The pack of a 1.5 m electric glider, 44 mm wide and 138 mm long, rides on this tray, which spans three cross-frames, each 3 mm thick. Measured aft from the spinner's tip, the frames begin at x = 137 (mortise 24.1 × 3.1 mm), 252 (window 46.1 mm wide) and 380 (notch 46.1 mm wide); the pack lies from 142 to 280, a 16 mm strap goes round pack and tray at 267, and a sliding stop is clamped at 292 by a screw in a tee nut with a 4 mm barrel. A fuse of 41 × 8 mm lies on top from x = 313 at y = 29.5 and one of 12 × 3.5 mm from x = 357 at y = 33, while a tape 14 mm wide under the middle, x = 161 to 245, carries the speed controller; in a 12 g turn 50 N presses down at x = 222, and six trays are needed a year.

A flat load on three frames suits a flat plate: 3 mm plywood, laser-cut, with its joints in the outline. A 24 mm tab enters the front mortise. The tray is 46 mm wide through the second frame, and shoulders 2 mm wider each side stop against that frame's rear face.

At the strap the tray narrows to 44 mm, the pack's own width, so the strap pulls straight down on both and can't wander forward. An ear on the right reaches y = 35 and carries the two fuses.

Windows save weight. Those beside the tape leave a strip 15 mm wide down the middle for its 14 mm. At x = 222 they leave 28 mm of width. With the whole 50 N at that point, the moment is 50 × 82 × 30 / 112 = 1,100 N mm and the stress 26 MPa, which birch plywood takes along its face grain; the real pack spreads its load. So the tray must be cut with the face grain running fore and aft: across it only the middle one of three plies does the work, and the sheet breaks well below 26 MPa. The tee nut has a 4.1 mm hole in solid wood.

The model, in CadQuery:

```python
"""Battery tray."""

import cadquery as cq

GLUE = 0.1
BAY_FRONT = 256
PLY = 3
FORMER_X = {"motor": 106, "nose": 137, "wing": BAY_FRONT - 4, "middle": 380, "rear": 556, "boom": 745}
TRAY_HALF = 23
TRAY_TAB = 24
PAD, PAD_SQUEEZE = (40, 4.5, 3), 1
BATTERY, BATTERY_X = (138, 44, 29), FORMER_X["nose"] + PLY + PAD[2] - PAD_SQUEEZE
BATTERY_END = BATTERY_X + BATTERY[0]
CLEAT = (24, 26, PLY)
TEE_NUT = (4, 10, 0.8)
CLEAT_X = BATTERY_END + CLEAT[0] / 2
STRAP_X = 267
STRAP_WIDTH = 16
FUSE_X = 313
FEED_FUSE, FEED_FUSE_AT = (12, 3.5, 3.5), (357, 33)

front, shoulder, back = FORMER_X["nose"] + PLY, FORMER_X["wing"] + PLY, FORMER_X["middle"] + PLY
ear = (FUSE_X - 1, FEED_FUSE_AT[0] + FEED_FUSE[0] + 1, FEED_FUSE_AT[1] + 2)
strap = (STRAP_X - STRAP_WIDTH / 2 - 0.5, STRAP_X + STRAP_WIDTH / 2 + 0.5)
side = [(front - PLY, TRAY_TAB / 2), (front, TRAY_TAB / 2), (front, TRAY_HALF), (shoulder, TRAY_HALF), (shoulder, TRAY_HALF + 2),
        (strap[0], TRAY_HALF + 2), (strap[0], BATTERY[1] / 2), (strap[1], BATTERY[1] / 2), (strap[1] + 6, TRAY_HALF), (back, TRAY_HALF)]


def rounded_plate(x, y, length, width, radius):
    return (
        cq.Workplane("XY")
        .box(length, width, PLY, centered=(True, True, False))
        .edges("|Z")
        .fillet(radius)
        .translate((x, y, 0))
    )


tray = cq.Workplane("XY").polyline([(x, -y) for x, y in side] + side[::-1]).close().extrude(PLY)
tray = tray.union(rounded_plate((ear[0] + ear[1]) / 2, ear[2] - 8, ear[1] - ear[0], 16, 2))  # carries the two fuses
for x, y, length, width in ((175, 12, 56, 9), (175, -12, 56, 9), (228, 12, 38, 9), (228, -12, 38, 9), (268, 0, 20, 30), (329, 0, 42, 34),
                            (366, 12.5, 22, 9), (366, -12.5, 22, 9)):
    tray = tray.cut(rounded_plate(x, y, length, width, 4))
tray = tray.cut(cq.Workplane("XY").center(CLEAT_X, 0).circle((TEE_NUT[0] + GLUE) / 2).extrude(PLY))

result = tray
```
